We need the upper cover for a crop-spraying drone's centre. It keeps spray and wash water off the electronics and comes off for service. Take the datum at the frame's centre, level with the arms' axes.

The lower shell's rim lies at that level: 148 mm out at the sides, 150 at front and rear, 143 in a lane 62 mm to each side of the centre line, and 181 on the diagonals. A seal keeps the two rims 1 mm apart. Four arms leave along the diagonals, each with a 33 mm neck and a foam ring 3 mm thick that should be squeezed by a third.

Inside, bolt heads on a 280 x 272 mm plate, its corners cut off 170 mm out on the diagonals, reach 25.5 mm up, and the flight controller 45 mm, over x ±38 and y 0 to 76. Two brackets offer M3 threads at (±145.5, ±25), 10.5 mm up, on faces leaning 3 degrees. Make 500 a year; no tool above 3,000 euros.

A 300 mm cover at 500 a year doesn't pay for an injection mould, so I vacuum-form it in ABS and trim it. The wall is 2 mm. The sides lean in by 3 degrees, which releases the part from its mould and lets it lie flat on the brackets.

The roof is highest at 72 mm, across the middle, and falls to front and rear, so it clears the controller and sheds water. The lower shell's sunken lane carries on up the wall and over the top, 4 mm deep at the crown; its two flanks work as shallow ribs. Where roof meets wall the edge is rounded 8 mm, because a sharp corner would thin the sheet.

The rim is trimmed 1 mm above the arms' axes for the seal. Each arm gets its part of a 37 mm hole, which squeezes the 3 mm foam to 2. Four 3.6 mm side holes give the M3 screws room to set the cover on its seal.

CAD program (build123d, mm):

```python
"""Canopy."""

import functools
import math
from build123d import *

PLATE_T = 2.5
BAY = 40  # between the plates
ARM_ANGLES = [45 + 90 * k for k in range(4)]
WALL, DRAFT, SHELL_ROUND = 2, 3, 8
SEAM = 1  # between the two rims, filled by a white seal
SHELL_HOLE = 3.6  # for M3, with room to set the shells
SHELL_SIDE, SIDE_FLAT, SIDE_END = 148, 55, 145  # half width in the middle, to where it holds, and at the corners
SHELL_FRONT, SHELL_LOBE, SHELL_CORNER = 143, 150, 181
LANE_HALF, LANE_SLANT, LANE_FLANK = 62, 15, 12
ROOF = [(0, 68, 68, 72, 46), (80, 56.5, 65, 60.5, 35), (160, 18, 57, 23, 8)]  # y, lane's height and half width, shoulder's crest and edge
ROOF_HALF = 152
SHELL_POST_L = 25
SHELL_DEPTH = BAY / 2 + PLATE_T + SHELL_POST_L + WALL
ARM_HOLE_D = 37
BRACKET_PITCH = 50
FLANGE_HOLE = 9.5
BRACKET_X = SHELL_SIDE - WALL - BAY / 2 * math.tan(math.radians(DRAFT))
FLANGE_PLACES = [Rot(0, -DRAFT, 0) * Pos(0, s * BRACKET_PITCH / 2, -FLANGE_HOLE) * Rot(0, 90, 0) for s in (1, -1)]
BRACKET_PLACES = [Rot(0, 0, a) * Pos(BRACKET_X, 0, BAY / 2) for a in (0, 180)]
CANOPY_SCREWS = [bracket * hole * Pos(0, 0, WALL) for bracket in BRACKET_PLACES for hole in FLANGE_PLACES]


def shell_plan(inset):
    """The outline at the seam: a corner face for each arm, and a lane sunk into front and back."""
    corner = SHELL_CORNER * math.sqrt(2)
    quarter = [(SHELL_SIDE, SIDE_FLAT, 300), (SIDE_END, corner - SIDE_END, 16), (corner - SHELL_LOBE, SHELL_LOBE, 24), (LANE_HALF + LANE_SLANT, SHELL_LOBE, 20), (LANE_HALF, SHELL_FRONT, 12)]
    half = quarter + [(-x, y, r) for x, y, r in reversed(quarter)]
    corners = half + [(-x, -y, r) for x, y, r in half]
    with BuildSketch() as plan:
        with BuildLine():
            FilletPolyline(*[c[:2] for c in corners], radius=[c[2] for c in corners], close=True)
        make_face()
        if inset:
            offset(amount=-inset)
    return plan.sketch


def roof_section(y, lane, half, crest, edge, inset):
    """Across the canopy: the flat lane, its flank, and the shoulder that falls to the side."""
    with BuildSketch(Plane.XZ.offset(-y)) as section:
        with BuildLine():
            flat = Line((0, lane), (half, lane))
            foot = TangentArc(flat @ 1, (half + LANE_FLANK / 2, (lane + crest) / 2), tangent=(1, 0))
            brow = TangentArc(foot @ 1, (half + LANE_FLANK, crest), tangent=foot % 1)
            shoulder = TangentArc(brow @ 1, (ROOF_HALF, edge), tangent=(1, 0))
            Polyline(shoulder @ 1, (ROOF_HALF, -SHELL_DEPTH), (0, -SHELL_DEPTH))
            mirror(about=Plane.YZ)
        make_face()
        if inset:
            slope = 2 * (ROOF[0][1] - lane) / abs(y) if y else 0  # of the roof, from back to front
            offset(amount=-inset * math.hypot(1, slope))
    return section.sketch


@functools.cache
def canopy_body(inset):
    plan = shell_plan(inset)
    sections = [roof_section(-y, *row, inset) for y, *row in ROOF[:0:-1]] + [roof_section(*row, inset) for row in ROOF]
    with BuildPart() as body:
        extrude(plan, amount=ROOF[0][3] + SHELL_ROUND, taper=DRAFT)
        loft(sections, mode=Mode.INTERSECT)
        roof = {e for f in body.faces() if f.normal_at().Z > 0.5 for e in f.edges()}
        walls = {e for f in body.faces() if abs(f.normal_at().Z) < 0.5 for e in f.edges()}
        fillet(body.edges().filter_by(lambda e: e in roof and e in walls), SHELL_ROUND - inset)
    return body.part


def arm_openings():
    with BuildPart() as openings:
        with PolarLocations(SHELL_CORNER, len(ARM_ANGLES), ARM_ANGLES[0]):
            Cylinder(ARM_HOLE_D / 2, 6 * WALL, rotation=(0, 90, 0))
    return openings.part


outside, inside, openings = canopy_body(0), canopy_body(WALL), arm_openings()
with BuildPart() as canopy:
    add(outside)
    add(inside, mode=Mode.SUBTRACT)
    split(bisect_by=Plane.XY.offset(SEAM), keep=Keep.TOP)
    add(openings, mode=Mode.SUBTRACT)
    with Locations(*CANOPY_SCREWS):
        Cylinder(SHELL_HOLE / 2, 4 * WALL, mode=Mode.SUBTRACT)

result = canopy.part
```
